The headstock mast of a mounted harrow has two 8 mm plate sides that lean toward each other. The tractor's top link pulls at their upper end with up to 41 kN and can swing 15 degrees aside, so about 11 kN tries to rack the sides over. Your part ties them together at the rear.

Heights are from the trough's lid, lengths forward from the rotor line. The sides' inner faces are 317 mm from the machine's middle at a height of 305 mm and 110 mm at 710 mm, straight between. Their rear edges run from 100 mm behind the line at 305 mm to 205 mm ahead of it at 710 mm. A gearbox under the mast reaches up to 408 mm and must stay free. Outdoors, with vibration. One a machine, 300 a year.

The web follows the sides' sloping rear edges about 15 mm inside them, which leaves a ledge for a fillet weld along each edge. It runs from 680 mm above the lid down to 525 mm and widens from about 250 to 405 mm, as the sides spread.

Strength is no issue: 11 kN over the narrow top is 11,000 / (250 × 6) = 7 MPa. The risk is the long lower edge, which would flutter as a bare cut. So the plate is folded there by 26 degrees and runs on for another 70 mm as a lip. The lip keeps the width it has at the fold, stands free of the sides and ends 47 mm above the gearbox.

It is 6 mm S355, laser cut and bent once on the press brake, with an inside radius of 15 mm. Then it is welded between the sides and painted with the mast.

The part in CadQuery (millimetres):

```python
"""Mast web. Heights here start 460 mm below the trough's lid."""

import math
import cadquery as cq

BEND = 2.5  # inside radius of a bend, in thicknesses
MAST_T = 8
WEB_T = 6
MAST_KNEE = (322, 765)
MAST_NECK = (115, 1170)
MAST_LEAN = math.degrees(math.atan2(MAST_KNEE[0] - MAST_NECK[0], MAST_NECK[1] - MAST_KNEE[1]))


def mast_inside(z):
    lean = math.radians(MAST_LEAN)
    return MAST_KNEE[0] - (z - MAST_KNEE[1]) * math.tan(lean) - MAST_T / 2 / math.cos(lean)


t, path = WEB_T, [(205, 1140), (85, 985), (70, 915)]
slope = math.atan2(path[0][0] - path[1][0], path[0][1] - path[1][1])
foot_slope = math.atan2(path[1][0] - path[2][0], path[1][1] - path[2][1])
turn = slope - foot_slope
r = (BEND + 0.5) * t
back = r * math.tan(turn / 2)
ends = path[0][1], path[1][1] + back * math.cos(slope)
top, foot = [mast_inside(z + t / 2 * math.sin(slope)) for z in ends]

# sloping plate, tapered to fit between the mast sides
length = math.dist(path[0], path[1]) - back
plate = (
    cq.Workplane(
        cq.Plane(
            origin=(0, *path[0]),
            xDir=(0, -math.sin(slope), -math.cos(slope)),
            normal=(0, -math.cos(slope), math.sin(slope)),
        )
    )
    .polyline([(0, -top), (length, -foot), (length, foot), (0, top)])
    .close()
    .extrude(t / 2, both=True)
)

# bend and foot, drawn from the side
center = (
    path[1][0] + back * math.sin(slope) + r * math.cos(slope),
    path[1][1] + back * math.cos(slope) - r * math.sin(slope),
)


def on_bend(radius, angle):
    """A point of the bend, where the plate leans by an angle."""
    return center[0] - radius * math.cos(angle), center[1] + radius * math.sin(angle)


inner, outer = r - t / 2, r + t / 2
middle = (slope + foot_slope) / 2
dy, dz = t / 2 * math.cos(foot_slope), t / 2 * math.sin(foot_slope)
flange = (
    cq.Workplane("YZ")
    .moveTo(*on_bend(inner, slope))
    .threePointArc(on_bend(inner, middle), on_bend(inner, foot_slope))
    .lineTo(path[2][0] + dy, path[2][1] - dz)
    .lineTo(path[2][0] - dy, path[2][1] + dz)
    .lineTo(*on_bend(outer, foot_slope))
    .threePointArc(on_bend(outer, middle), on_bend(outer, slope))
    .close()
    .extrude(foot, both=True)
)

result = plate.union(flange)
```
